A drone's folding arm turns on this pin, outdoors and in rain; 1600 are needed a year. Measured along the pin from the middle of the arm's tongue, the tongue is 15 mm wide with a 5 mm bore, and a 0.5 mm fibre washer lies on each side of it. One bracket ear runs from 8 to 14 mm with an 8 mm bore, and beside its outer face a wall stands 4.5 mm from the pin's axis. The other ear runs from 8 to 16 mm on the far side with a 5 mm bore; against its outer face go disc springs, 4.2 mm in the bore and 1.3 mm high, and an M4 lock nut 5 mm high.

The springs must squeeze tongue and washers with 1000 N, to brake the arm, while up to 360 N acts across the pin. It must not turn as the nut is tightened.

The squeeze has to reach the washers and not be lost in the ears, so the pin slides in the first ear. Its 7.96 mm land ends in a shoulder that presses on the washer. The 11 mm head stays 0.5 mm off the ear, so the nut's whole pull goes into the joint.

Behind the shoulder the pin is 4.96 mm, a close running fit in tongue and far ear. It steps down to M4 1 mm inside that ear's face, so the springs never sit on the step. A flat on the head, 4.4 mm from the axis, lies 0.1 mm from the wall and stops the pin from turning.

I turn it from 420 stainless, mill the flat, harden to 42 HRC and grind, because it wears in the wet. The M4 thread carries 1000 / 8.8 = 114 MPa. The cross load shears two 19 mm² sections at about 9 MPa.

The part in build123d (millimetres):

```python
"""Hinge pin. z = 0 is the shoulder that presses on the washer."""

from build123d import *

LEAD_IN = 0.5
ROOT_W = 32
HINGE_D = 5
EAR_R = 5.5
FORK_W = 16
LAND_D, PIN_PLAY, PIN_HEAD_T, PIN_FLAT, PIN_FLOAT, EAR_STEP = 8, 0.04, 1.8, 4.4, 0.5, 2
M4 = 4
PIN_THREAD_L = 8.5
PIN_SUNK = 1


def half_section(points):
    """The face that a round piece is revolved from: (radius, z) corners."""
    with BuildSketch(Plane.XZ) as sketch:
        Polygon(*points, align=None)
    return sketch.sketch


EAR_FACE = ROOT_W / 2 - EAR_STEP
PIN_R, LAND_R = (HINGE_D - PIN_PLAY) / 2, (LAND_D - PIN_PLAY) / 2
PIN_HEAD_Z, PIN_STEP_Z = EAR_FACE + PIN_FLOAT - FORK_W / 2, PIN_SUNK - (ROOT_W + FORK_W) / 2
PIN_TAIL_Z, PIN_TOP_Z = PIN_STEP_Z - PIN_THREAD_L, PIN_HEAD_Z + PIN_HEAD_T
PIN_SECTION = [(0, PIN_TAIL_Z), (M4 / 2 - LEAD_IN, PIN_TAIL_Z), (M4 / 2, PIN_TAIL_Z + LEAD_IN), (M4 / 2, PIN_STEP_Z), (PIN_R - 0.3, PIN_STEP_Z), (PIN_R, PIN_STEP_Z + 0.3),
               (PIN_R, 0), (LAND_R, 0), (LAND_R, PIN_HEAD_Z), (EAR_R, PIN_HEAD_Z), (EAR_R, PIN_TOP_Z - 0.3), (EAR_R - 0.3, PIN_TOP_Z), (0, PIN_TOP_Z)]

with BuildPart() as pin:
    revolve(half_section(PIN_SECTION), Axis.Z)
    with Locations((-PIN_FLAT, 0, 0)):
        Box(EAR_R, 2 * EAR_R, 2 * PIN_TOP_Z, align=(Align.MAX, Align.CENTER, Align.MIN), mode=Mode.SUBTRACT)

result = pin.part
```
